We need the plate that presses on each end of a flat membrane stack used beside the sea, two per unit and 40 a year. It bears on an acrylic frame, 286 x 124 x 20 mm, and takes 1.25 kN from each of sixteen M6 studs. From its middle, these stand at x = ±27, ±81 and ±135 on y = ±54, and at (±135, ±18), under wing nuts of 27 mm span.

Hose fittings with 13 mm hexagons, 8 mm high, screw into the frame at (±107, 0), (±107, ±26) and (±89, ±13), and a spanner must reach them. Live M5 terminals at x = 0 and ±51 have 10 mm washers, and their cable lugs lie 5.7 mm above the frame. Pins at (±108, ±54), 5 mm thick with 4 mm ends, must not climb out. A sensor holder and a cable clip each need an M3 screw, at (60, -30) and (-147, 0).

The cable lugs set the thickness. They lie 5.7 mm above the frame, so a 5 mm plate passes beneath them with 0.7 to spare. In so little height I want metal: aluminium adds about a third to the acrylic frame's bending stiffness (70 x 5³ against 3 x 20³). 5052 resists salt air, and powder coat covers it.

It is laser-cut, 305 x 148 mm, which leaves room for the wing nuts inside the edge. One 37 x 80 window at each end clears all the fittings there, and their hexagons stand 3 mm proud for the spanner. The terminal holes are 14 mm, leaving 2 mm round each live washer. Holes of 4.5 mm let the pins' ends through but stop their 5 mm shoulders. Both M3 holes are tapped in every plate, so one part serves top and bottom.

CAD program (OpenSCAD, mm):

```openscad
// Clamp plate.

$fn = 96;

SIDES = [-1, 1];
PLATE_L = 305;
PLATE_W = 148;
PLATE_T = 5;
PLATE_WINDOW = [37, 80];
PLATE_WINDOW_X = 98.5;
STUD_PITCH_X = 54;
STUD_PITCH_Y = 36;
STUDS = [
    for (j = [0:3], i = [0:5])
        if (i == 0 || i == 5 || j == 0 || j == 3)
            [(i - 2.5) * STUD_PITCH_X, (j - 1.5) * STUD_PITCH_Y]
];
DOWEL_STOP = 4.5;
DOWELS = [for (x = SIDES, y = SIDES) [x * 2 * STUD_PITCH_X, y * 1.5 * STUD_PITCH_Y]];
TERMINALS = [for (x = [-51, 0, 51]) [x, 0]];
CELL_AT = [60, -30];
STACK_CLIP_AT = [-147, 0];  // the cable clip's screw
PLATE_TAPS = [CELL_AT, STACK_CLIP_AT];

module rounded_rectangle(size, r) {
    offset(r = r)
        square([size[0] - 2 * r, size[1] - 2 * r], center = true);
}

module circles(points, r) {
    for (p = points)
        translate(p)
            circle(r = r);
}

module plate() {
    linear_extrude(height = PLATE_T)
        difference() {
            rounded_rectangle([PLATE_L, PLATE_W], 2);
            for (side = SIDES)
                translate([side * PLATE_WINDOW_X, 0])
                    rounded_rectangle(PLATE_WINDOW, 2.5);
            circles(STUDS, 3.3);
            circles(DOWELS, DOWEL_STOP / 2);
            circles(TERMINALS, 7);
            circles(PLATE_TAPS, 1.5);
        }
}

plate();
```
